Operators need a carrier that brings a 7 inch mask (177.8 mm square, 3 mm thick, chrome side down, image 150 mm across) to its holder without fingers on the glass.

Datum is the chuck's flat face and centre. The carrier stands on that face. Guides 12 mm wide and 1.3 mm high locate it: they lie along x at y = ±48 and along y at x = ±29. Wafer seat and seal fill a 173 mm circle and stand up to 1.5 mm high. The chuck swings in under a beam 11 mm above its face, then rises until the mask meets the holder, pressed with 42 N at most. The holder has a locator at the middle of each side, 22 mm wide and 2.5 mm deep, starting 89.25 mm from the centre. Its surround is open 212 mm square.

Between uses the carrier hangs on a 12 mm peg, 11 mm long. 40 a year.

The mask's chrome side faces down, so the carrier may touch it only outside the image. A 200 mm square plate with a 176 mm hole carries the mask by its corners, clears the 150 mm image by 13 mm and drops round the 173 mm seal. The peg passes through the same hole.

The plate is 4 mm thick. With the mask on it the stack is 7 mm high, which leaves 4 mm under the beam.

Eight round bumpers hold the mask with 0.1 mm on each side. They are 2 mm high, so a 3 mm mask stands 1 mm above them and reaches the holder first. On each side they stand 140 mm apart, well clear of the locator in the middle.

Grooves underneath, 12.4 mm wide and 1.5 mm deep, fit over the guides with 0.2 mm on each side and above. The plate keeps 2.5 mm there.

It is milled from acetal, which is light in the hand and does not scratch glass. The grooved side is cut first.

The part in FreeCAD (millimetres):

```python
"""Loading frame. It carries a mask by its corners, between bumpers; the grooves under it fit over the chuck's guides."""

import FreeCAD as App
import Part
from FreeCAD import Vector


def about(middle, size):
    return middle - size / 2, middle + size / 2


def grid(xs, ys, zs):
    """All points with these coordinates; each is a number or several."""
    xs, ys, zs = (v if isinstance(v, (tuple, list)) else (v,) for v in (xs, ys, zs))
    return [(x, y, z) for x in xs for y in ys for z in zs]


CHUCK_T = 6
SEAT_Z = 7.5
GUIDE_W = 12
GUIDE_PITCHES = {0: (180, 96), 90: (58, 196)}
MASK_W = 177.8
LOADER_W, LOADER_T, LOADER_WINDOW, LOADER_NEST, BUMPER, BUMPER_PITCH = 200, 4, 176, MASK_W + 0.2, (8, 2), 140


def pad(width, depth, z, radius=0):
    """A rectangle about the origin, from one height to another."""
    box = Part.makeBox(width, depth, z[1] - z[0], Vector(-width / 2, -depth / 2, z[0]))
    if radius:
        upright = [e for e in box.Edges if e.BoundBox.ZLength > (z[1] - z[0]) / 2]
        box = box.makeFillet(radius, upright)
    return box


bumpers = grid(about(0, BUMPER_PITCH), about(0, LOADER_NEST + BUMPER[0]), LOADER_T)
bumpers += [(y, x, z) for x, y, z in bumpers]

frame = pad(LOADER_W, LOADER_W, (0, LOADER_T), 12)
frame = frame.multiFuse([Part.makeCylinder(BUMPER[0] / 2, BUMPER[1], Vector(*point)) for point in bumpers])
frame = frame.cut(Part.makeCylinder(LOADER_WINDOW / 2, LOADER_T))

groove_z = (0, SEAT_Z - CHUCK_T)
for y in about(0, GUIDE_PITCHES[0][1]):
    frame = frame.cut(pad(LOADER_W, GUIDE_W + 0.4, groove_z).translated(Vector(0, y, 0)))
for x in about(0, GUIDE_PITCHES[90][0]):
    frame = frame.cut(pad(GUIDE_W + 0.4, LOADER_W, groove_z).translated(Vector(x, 0, 0)))

result = frame.removeSplitter()
Part.show(result)
```
